This is the pressure body of a house water reducing valve. It leads supply water into a drop-in cartridge and takes the reduced water away. Heights are from the pipe's axis.
- Cartridge: rests on a shoulder at +20.3 mm. Its O-rings seal in bores of 48.2 mm at +22.7, 33.2 mm at +15.3 and 25.2 mm at −10.7. Supply enters between the lower two; reduced water leaves below −14.
- Reduced pressure must reach a port in the cartridge's flange, 18.4 mm off the upright axis, at any angle of the cartridge.
- A screwed cap, 2-16 UN, holds the cartridge against 5.0 kN. With the cartridge clamped, the cap's skirt reaches down to +29.3 mm, and the step under its flange stands at +38.6 mm, where it must just clear the bowl.
- A moving 10.2 mm tail needs guiding between −25 and −33.
- Each end: 1-11.5 NPT female, 1 13/16-16 male for a union nut, and a captive 36 × 2.5 mm O-ring against a flat flange.
- 1/8-27 NPT gauge port underneath, on the outlet side.
- 27.6 bar, lead-free, at most 120 mm long, 60,000 a year.

The passages wind round a cartridge, so the body is sand cast on a single core with prints at both ports and the bowl. It parts through both axes. Phosphor bronze has no lead, and no zinc to lose. Walls are 3.5 mm.

The three cartridge bores step down in size and are turned from the bowl's mouth. Cones of 20° gather each O-ring.

A 3 mm hole, drilled 20.5 mm off the axis, brings outlet pressure up to a gallery 0.8 mm deep in the shoulder. The gallery runs all round, so the cartridge can stand at any angle.

Each end has a 2 mm deep recess that widens from 40.2 to 41.6 mm. It squeezes the 2.5 mm cord by a fifth and keeps the ring in when the union is open. The 1.2 mm or so left under the root of the union thread sees 2.76 × 20.8 / 1.2 = 48 MPa.

A 10.5 mm guide for the tail runs straight down into the gauge port, so one boss serves both.

The model, in CadQuery:

```python
"""Body."""

import cadquery as cq
from math import radians, tan

INLET_X, OUTLET_X = -50, 55
BOWL_D, BOWL_TOP_Z, BOWL_BOTTOM_Z, BOWL_CHAMFER = 57, 38.5, 17, 1
BARREL_D, BARREL_BOTTOM_Z = 43.5, -31
BOSS_D, BOSS_Z = 16.3, -43
PORT_D, FLARE_L = 39, 3.5
BULGE_W, BULGE_X, BULGE_R = 38, 39.5, 10
CAST_DRAFT, CAST_EDGE, BLEND = 1.5, 3, 2
ARROW_X, ARROW_L, ARROW_HEAD, ARROW_W, ARROW_SHAFT, ARROW_RISE = -19, 13, 6, 7.5, 3, 0.8
SEAM_W, SEAM_RISE = 2.4, 0.25
WALL, CORE_STOCK = 3.5, 1.5
CHAMBER_D, CHAMBER_TOP_Z, CHAMBER_FLOOR_Z = 34, 13, -6.5  # inlet ring chamber
PARTITION_D, PARTITION_Z = 40, -13
CAGE_THREAD, CAGE_MINOR, BOWL_THREAD_Z, RUN_OUT = 50.8, 49.2, 28.6, 2.6  # 2-16 UN
SHOULDER_Z, GALLERY_D, GALLERY_Z = 20.3, 44.4, 19.5  # the cartridge's seat, and the ring that joins the sensing hole and the port in the cartridge's flange
RIM_BORE, UPPER_BORE, LOWER_BORE = 48.2, 33.2, 25.2  # the three O-ring seats
LEAD_IN, LEAD_FLARE, LOWER_MOUTH_Z = 2.2, 0.8, -6.9  # 20 degree cones that gather the O-rings
GUIDE_D, GUIDE_Z, GUIDE_PAD_D, GUIDE_TOP_Z, GUIDE_CHAMFER = 10.5, -33, 18, -24.5, 1
SENSE_D, SENSE_X, SENSE_Z = 3, 20.5, 13
NPT_TAPER, NPT_HEIGHT = 1 / 16, 0.75  # ASME B1.20.1: on the diameter, and in pitches. The tapers are cut, but drawn plain at their small ends
PIPE_THREAD, PIPE_PITCH, PIPE_L = 33.12, 25.4 / 11.5, 17.5  # 1-11.5 NPT: major diameter at the mouth; a pipe makes up 16.8 deep
GAUGE_THREAD = 10.2
GAUGE_L = 8.8
UNION_THREAD = 46
UNION_L = 9
RECESS_MOUTH, RECESS_D, RECESS_L = 40.2, 41.6, 2  # undercut: it keeps the O-ring while the union is open
THREAD_CHAMFER = 1
DRILL_CONE = tan(radians(31))
PIPE_END, PIPE_SMALL = RECESS_L + PIPE_L, PIPE_THREAD - PIPE_L * NPT_TAPER  # the pipe thread's inner end: depth and major diameter
PIPE_MINOR = PIPE_SMALL - 2 * NPT_HEIGHT * PIPE_PITCH
PIPE_CORE = PIPE_MINOR - 2 * CORE_STOCK
GAUGE_SMALL = round(GAUGE_THREAD - GAUGE_L * NPT_TAPER, 1)
PORTS = [cq.Location((INLET_X, 0, 0), (0, -90, 0)), cq.Location((OUTLET_X, 0, 0), (0, 90, 0))]  # z points out of the body


def outline(*corners):
    """A closed sketch through corners (u, v) or (u, v, radius)."""
    points = [c[:2] for c in corners]
    sketch = cq.Sketch().polygon(points + points[:1])
    for u, v, radius in (c for c in corners if len(c) == 3):
        sketch = sketch.reset().vertices(cq.selectors.NearestToPointSelector((u, v, 0))).fillet(radius)
    return sketch.reset()


def revolved(*corners, axis=(0, 1, 0)):
    """The solid of a half section in the XZ plane."""
    return cq.Workplane("XZ").placeSketch(outline(*corners)).revolve(360, (0, 0, 0), axis)


def creases(part, where, convex=False):
    """The edges at which two faces meet at more than the angle of a parting line, and whose middle is where it should be."""
    solid = part.val()
    edges = []
    for edge in part.edges().vals():
        middle = edge.positionAt(0.5)
        if not where(middle):
            continue
        normals = [f.normalAt(middle) for f in edge.ancestors(solid, "Face").Faces()]
        if len(normals) != 2 or normals[0].getAngle(normals[1]) <= radians(5):
            continue
        # just off one face and behind the other: material there means an inner corner
        if convex and part.solids().val().isInside(middle + (normals[0] - normals[1]) * 0.01):
            continue
        edges.append(edge)
    return part.newObject(edges)


def belly(wall=0):
    """The barrel and the outlet bulge below the pipe's axis, drafted from the XZ plane; with a wall, the room in them."""
    end, bottom = BULGE_X - wall, BARREL_BOTTOM_Z + wall
    side = (
        cq.Workplane("XZ")
        .placeSketch(outline((-BOWL_D, 5), (-BOWL_D, bottom), (end, bottom, BULGE_R - wall), (end, 5)))
        .extrude(BOWL_D / 2, taper=CAST_DRAFT)
        .mirror("XZ", union=True)
    )
    plan = (
        cq.Sketch()
        .circle(BARREL_D / 2 - wall)
        .push([(BOWL_D / 2, 0)])
        .rect(BOWL_D, BULGE_W - 2 * wall)
        .reset()
        .clean()
        .vertices("<X")
        .fillet(CAST_EDGE)
        .reset()
    )
    solid = cq.Workplane("XY").placeSketch(plan).extrude(BOSS_Z).intersect(side)
    return creases(solid, lambda m: m.z < -1).fillet(CAST_EDGE)


def body_outside():
    """The casting's outer form. It parts in the XZ plane."""
    body = belly()
    body = body.union(revolved(
        (0, 0), (BARREL_D / 2, 0), (BARREL_D / 2, BOWL_BOTTOM_Z, 2.5), (BOWL_D / 2, BOWL_BOTTOM_Z + 0.5, 1.5),
        (BOWL_D / 2, BOWL_TOP_Z), (0, BOWL_TOP_Z)))
    body = body.union(revolved(
        (INLET_X, 0), (INLET_X, UNION_THREAD / 2), (INLET_X + UNION_L, UNION_THREAD / 2),
        (INLET_X + UNION_L + FLARE_L, PORT_D / 2, 2), (OUTLET_X - UNION_L - FLARE_L, PORT_D / 2, 2),
        (OUTLET_X - UNION_L, UNION_THREAD / 2), (OUTLET_X, UNION_THREAD / 2), (OUTLET_X, 0), axis=(1, 0, 0)))
    body = creases(body, lambda m: -BOWL_D / 2 - 1 < m.x < BULGE_X + 1 and m.z < BOWL_TOP_Z - 1).fillet(BLEND)
    body = body.union(revolved(
        (0, BOSS_Z), (BOSS_D / 2, BOSS_Z, 1.5), (BOSS_D / 2, BARREL_BOTTOM_Z - 0.1, BLEND),
        (BOSS_D / 2 + 2 * BLEND, BARREL_BOTTOM_Z + 0.6), (0, BARREL_BOTTOM_Z + 0.6)))
    arrow = (  # flow arrow: the head, and a shaft that runs on into it
        cq.Workplane("XZ", origin=(ARROW_X, 1 - PORT_D / 2, 0))
        .polyline([(0, 0), (-ARROW_HEAD, ARROW_W / 2), (-ARROW_HEAD, -ARROW_W / 2)])
        .close()
        .extrude(2, taper=10)
        .moveTo(-(ARROW_L + ARROW_HEAD / 2) / 2, 0)
        .rect(ARROW_L - ARROW_HEAD / 2, ARROW_SHAFT)
        .extrude(2, taper=10)
        .intersect(cq.Workplane("YZ", origin=(INLET_X, 0, 0)).circle(PORT_D / 2 + ARROW_RISE).extrude(-2 * INLET_X))
    )
    return body.union(arrow)


def body_passages(reach=1):
    """The cored waterways, which run on by reach past the three mouths."""
    bore, mouth = PORT_D / 2 - WALL, PIPE_CORE / 2
    outlet = belly(WALL).union(revolved(
        (0, 0), (0, bore), (OUTLET_X - PIPE_END - 2.5, bore), (OUTLET_X - PIPE_END, mouth),
        (OUTLET_X + reach, mouth), (OUTLET_X + reach, 0), axis=(1, 0, 0)))
    outlet = creases(outlet, lambda m: BARREL_D / 4 < m.x < BULGE_X - 1 and m.z < -1).fillet(BLEND)
    outlet = outlet.cut(revolved(
        (0, PARTITION_Z), (PARTITION_D / 2, PARTITION_Z, CAST_EDGE), (PARTITION_D / 2, SHOULDER_Z), (0, SHOULDER_Z)))
    outlet = creases(outlet, lambda m: m.x < PARTITION_D / 2 + 1, convex=True).fillet(BLEND)
    floor = BARREL_BOTTOM_Z + WALL
    outlet = outlet.cut(revolved(
        (0, GUIDE_TOP_Z), (GUIDE_PAD_D / 2 - 1, GUIDE_TOP_Z, BLEND), (GUIDE_PAD_D / 2 + 1.5, floor + 0.4, CAST_EDGE),
        (GUIDE_PAD_D / 2 + 5, floor - 0.5), (0, floor - 0.5)))

    core = revolved(
        (0, 0), (0, bore), (INLET_X + PIPE_END + 1, bore, BLEND), (INLET_X + PIPE_END - 1.5, mouth),
        (INLET_X - reach, mouth), (INLET_X - reach, 0), axis=(1, 0, 0))
    # the inlet narrows to the ring chamber's height
    ramp = -CHAMBER_D / 2 - WALL
    for section in (
        outline((ramp - 8, -PORT_D / 2), (0, -PORT_D / 2), (0, CHAMBER_FLOOR_Z), (ramp, CHAMBER_FLOOR_Z, 4)),
        outline((ramp - 8, PORT_D / 2), (ramp, CHAMBER_TOP_Z, 4), (0, CHAMBER_TOP_Z), (0, PORT_D / 2)),
    ):
        core = core.cut(cq.Workplane("XZ", origin=(0, PORT_D, 0)).placeSketch(section).extrude(2 * PORT_D))
    core = creases(core, lambda m: ramp - 8 < m.x < -1).fillet(CAST_EDGE)
    rim, upper, lower = (d / 2 - CORE_STOCK for d in (RIM_BORE, UPPER_BORE, LOWER_BORE))
    core = core.union(revolved(
        (0, BOWL_TOP_Z + reach), (rim, BOWL_TOP_Z + reach), (rim, SHOULDER_Z + CORE_STOCK, CAST_EDGE),
        (upper, SHOULDER_Z + CORE_STOCK, 4), (upper, CHAMBER_TOP_Z), (CHAMBER_D / 2, CHAMBER_TOP_Z, 1.5),
        (CHAMBER_D / 2, CHAMBER_FLOOR_Z, 2.5), (lower, CHAMBER_FLOOR_Z, CAST_EDGE), (lower, PARTITION_Z - 1), (0, PARTITION_Z - 1)))
    return core.union(outlet)


CARTRIDGE_BORE = [
    (CAGE_MINOR / 2, BOWL_THREAD_Z - RUN_OUT), (RIM_BORE / 2, BOWL_THREAD_Z - RUN_OUT - 1.4), (RIM_BORE / 2, SHOULDER_Z),
    (UPPER_BORE / 2 + LEAD_FLARE, SHOULDER_Z), (UPPER_BORE / 2 + LEAD_FLARE, GALLERY_Z), (UPPER_BORE / 2, GALLERY_Z - LEAD_IN),
    (UPPER_BORE / 2, CHAMBER_TOP_Z - 2), (LOWER_BORE / 2 + LEAD_FLARE + 1.5, LOWER_MOUTH_Z + 1.5), (LOWER_BORE / 2 + LEAD_FLARE, LOWER_MOUTH_Z),
    (LOWER_BORE / 2, LOWER_MOUTH_Z - LEAD_IN), (LOWER_BORE / 2, PARTITION_Z - 1)]

body = body_outside()
body = body.faces(">Z").edges().chamfer(BOWL_CHAMFER)
body = body.faces("<X or >X").edges().chamfer(THREAD_CHAMFER)

for d, z0, z1, sides in ((BOWL_D, PORT_D / 2, BOWL_TOP_Z - BOWL_CHAMFER - 0.2, 2), (BARREL_D, BARREL_BOTTOM_Z + CAST_EDGE + 0.5, 1 - PORT_D / 2, 1),
                         (BOSS_D, BOSS_Z + 2, BARREL_BOTTOM_Z + 1, 2)):  # the mould's seam, as fettled
    tip = -d / 2 - SEAM_RISE
    seam = (
        cq.Workplane("XY", origin=(0, 0, z0))
        .polyline([(tip, 0), (tip + 1, -SEAM_W), (tip + 1, SEAM_W)])
        .close()
        .extrude(z1 - z0)
    )
    body = body.union(seam)
    if sides == 2:
        body = body.union(seam.rotate((0, 0, 0), (0, 0, 1), 180))

body = body.cut(body_passages())
body = body.cut(revolved(
    (0, BOWL_TOP_Z), (CAGE_THREAD / 2, BOWL_TOP_Z), (CAGE_THREAD / 2, BOWL_THREAD_Z), (CAGE_MINOR / 2, BOWL_THREAD_Z),
    *CARTRIDGE_BORE, (0, PARTITION_Z - 1)))
body = body.cut(cq.Workplane("XY", origin=(0, 0, GALLERY_Z)).circle(GALLERY_D / 2).extrude(SHOULDER_Z - GALLERY_Z))

# the moving tail's guide and the gauge tapping
body = body.cut(revolved(
    (0, GUIDE_TOP_Z + 1), (GUIDE_D / 2 + GUIDE_CHAMFER + 1, GUIDE_TOP_Z + 1), (GUIDE_D / 2, GUIDE_TOP_Z - GUIDE_CHAMFER),
    (GUIDE_D / 2, GUIDE_Z), (GAUGE_SMALL / 2, GUIDE_Z - 0.1), (GAUGE_SMALL / 2, BOSS_Z), (0, BOSS_Z)))

# O-ring recess and pipe thread
port = revolved(
    (0, 0), (RECESS_MOUTH / 2, 0), (RECESS_D / 2, -RECESS_L, 0.4), (PIPE_THREAD / 2, -RECESS_L),
    (PIPE_SMALL / 2, (PIPE_SMALL - PIPE_THREAD) / 2 - RECESS_L), (PIPE_SMALL / 2, -PIPE_END), (PIPE_MINOR / 2, -PIPE_END),
    (PIPE_MINOR / 2, -PIPE_END - 2), (0, -PIPE_END - 2))
for location in PORTS:
    body = body.cut(cq.Workplane(obj=port.val().moved(location)))

# sensing hole from the outlet
body = body.cut(
    revolved((0, -SENSE_D / 2 * DRILL_CONE), (SENSE_D / 2, 0), (SENSE_D / 2, BOWL_TOP_Z), (0, BOWL_TOP_Z))
    .translate((SENSE_X, 0, SENSE_Z)))

result = body
```
